Four electromagnets lock the door leaves of a delivery robot. They sit together between two shelves, where the upper and lower leaves meet.

Datum: centre line, drive axle, middle height between the shelves.
- Shelves: inner faces 45 mm apart. Each has two 4.5 mm holes on the centre line, at y = 201 and 213, reached only from outside the shelves. Both are cut away in front, from y = 221.5 forward and 40.5 mm to each side.
- Magnets: 30 wide, 10 high, 20 deep. Their backs lie in one plane about 229 mm ahead of the axle, leaning back 3° to match the leaves. Their middles are 24 mm to each side, 19.5 above and below.
- Each magnet: two M3 threads in its back, 18 mm apart; its lead leaves the back 3 mm nearer the middle height.
- Load: 50 N forward on each magnet, all four at once.
- Dry, indoors.
- Needed: 3,000 a year.

All four magnets face one plane, so one flat plate should hold them, and the shelves above and below offer places to tie it back. That gives a U lying on its side: a front plate with two legs running back, cut by laser from 3 mm DC01 and folded.

The two bends differ slightly from a right angle, which leans the plate by the 3° of the leaves. The legs are tapped M4, since their screws come from outside the shelves and no hand reaches a nut between them.

The magnets stand taller than the gap, so the plate spreads into two wings, 78 mm across, that pass through the shelves' cut-outs. Notches beside each 12 mm leg let it bend without tearing the wings. Open slots 6 mm wide take the leads, so a magnet can be changed without unplugging through a hole.

With all four pulling, each leg takes 100 N. The strip beside it sees about 100 x 9 / 18 = 50 MPa, which this soft steel bears easily. Zinc plating finishes it.

The part in CadQuery (millimetres):

```python
"""Lock bracket. A U between the shelves, with two wings that carry the four magnets; their leads lie in open slots.

The origin lies on the floor, on the centre line under the drive axle; the middle height between the shelves is z = 588. y points ahead.
"""

import math
import cadquery as cq

SIDES = (1, -1)  # right, left
WALL = 3
WIDEST_Y = 10


def level(z, rear, front, half, full_rear=4.2, full_front=3.4):
    """A level row of the skin. A row is: rear y, rear z, front y, front z, half width, y of the widest line, fullness behind and in front."""
    return (rear, z, front, z, half, WIDEST_Y, full_rear, full_front)


TRUNK = (level(60, -255, 268, 224), level(130, -260, 272, 228), level(260, -261.5, 270, 229), level(460, -262, 262, 228.7), level(600, -259, 255, 228), level(750, -254, 245, 226.5),
         level(850, -250, 231, 223), level(935, -246, 204, 214), level(1020, -242, 156, 200))
PLATE = 3
WAIST_Z = 588
WAIST_GAP = 45
MAGNET, MAGNET_HOLES, MAGNET_LEAD, ARMATURE = (30, 10, 20), 18, 3, 3  # the lead leaves its back, so far off the middle
LOCK_X, LOCK_Z, LOCK_FEET, LOCK_FOOT = 24, (570, 609), [(0, 201), (0, 213)], 12


def runs(rows):
    """How far along the skin each row lies."""
    marks = [0]
    for a, b in zip(rows, rows[1:]):
        marks.append(marks[-1] + (math.dist(a[:2], b[:2]) + math.dist(a[2:4], b[2:4])) / 2)
    return marks


def row_at(rows, run):
    """A row between the given ones, on curves that pass through them and never overshoot."""
    marks = runs(rows)
    k = min(max(sum(mark <= run for mark in marks) - 1, 0), len(rows) - 2)

    def rate(i):
        i = min(max(i, 0), len(rows) - 2)
        return [(b - a) / (marks[i + 1] - marks[i]) for a, b in zip(rows[i], rows[i + 1])]

    first, last = ([2 * p * q / (p + q) if p * q > 0 else 0 for p, q in zip(rate(i - 1), rate(i))] for i in (k, k + 1))
    step = marks[k + 1] - marks[k]
    t = (run - marks[k]) / step
    return [(1 - t) ** 2 * ((1 + 2 * t) * a + t * step * p) + t * t * ((3 - 2 * t) * b + (t - 1) * step * q) for a, b, p, q in zip(rows[k], rows[k + 1], first, last)]


def trunk_row(z, rows=TRUNK):
    run = z - rows[0][1]
    for _ in range(4):
        run += z - row_at(rows, run)[1]
    return row_at(rows, run)


def on_front(x, z):
    """The point of the leaves' outside at x and z."""
    row = trunk_row(z)
    return cq.Vector(x, WIDEST_Y + (row[2] - WIDEST_Y) * (1 - abs(x / row[4]) ** row[7]) ** (1 / row[7]), z)


def offset(plane, distance):
    """The plane, moved along its normal."""
    return cq.Plane(plane.origin + plane.zDir * distance, plane.xDir, plane.zDir)


def lock_face():
    """The inside of the shut leaves, where the magnets hold them; its z points ahead and its y up."""
    x = LOCK_X + 0.4 * MAGNET[0]
    low, high = (on_front(x, z) - cq.Vector(x, WALL, 0) for z in LOCK_Z)
    return cq.Plane((low + high) * 0.5, (-1, 0, 0), (high - low).cross(cq.Vector(1, 0, 0)))


LOCK_BACK, LOCK_RISE = offset(lock_face(), -ARMATURE - MAGNET[2] - PLATE), (LOCK_Z[1] - LOCK_Z[0]) / 2
LOCKS = [(i * LOCK_X, k * LOCK_RISE) for i in SIDES for k in SIDES]
MAGNET_SCREWS = [(x + i * MAGNET_HOLES / 2, y) for x, y in LOCKS for i in SIDES]

t = PLATE
root, tip, top, slot, toe = LOCK_FOOT / 2 + t, LOCK_X + MAGNET[0] / 2, LOCK_RISE + MAGNET[1] / 2, LOCK_RISE - MAGNET_LEAD - 3, LOCK_FEET[0][1] - 6
notch = 12


def block(front, height, radius):
    """A block from the toes to a sloping front plane, with its two front edges rounded."""
    knees = [(front.origin.y + (z - front.origin.z) * front.yDir.y / front.yDir.z, z) for z in (WAIST_Z - height / 2, WAIST_Z + height / 2)]
    return (
        cq.Workplane("YZ")
        .polyline([(toe, knees[0][1]), *knees, (toe, knees[1][1])])
        .close()
        .extrude(LOCK_FOOT / 2, both=True)
        .edges("|X")
        .filter(lambda e: e.Center().y > toe + 1)
        .fillet(radius)
    )


# The U: every bend has an inner radius of one thickness
bracket = block(offset(LOCK_BACK, t), WAIST_GAP, 2 * t).cut(block(LOCK_BACK, WAIST_GAP - 2 * t, t))

# The wings, drawn flat, with room for the bends and slots for the leads
wings = (
    cq.Workplane("XY")
    .rect(2 * tip, 2 * top)
    .pushPoints(MAGNET_SCREWS)
    .circle(3.4 / 2)
    .extrude(t)
    .cut(cq.Workplane("XY").pushPoints([(0, top), (0, -top)]).rect(2 * root, 2 * (top - notch)).extrude(t))
    .cut(cq.Workplane("XY").rarray(2 * LOCK_X, 2 * top, 2, 2).rect(6, 2 * (top - slot)).extrude(t))
)
wings = wings.edges("|Z").filter(lambda e: abs(abs(e.Center().y) - slot) < 0.1).fillet(2)
wings = wings.edges("|Z").filter(lambda e: min(abs(abs(e.Center().y) - v) for v in (notch, top)) < 0.1).fillet(1)

feet_holes = cq.Workplane("XY", origin=(0, 0, WAIST_Z - WAIST_GAP / 2)).pushPoints(LOCK_FEET).circle(4 / 2).extrude(WAIST_GAP)

result = bracket.union(cq.Workplane(obj=wings.val().moved(cq.Location(LOCK_BACK)))).cut(feet_holes)
```
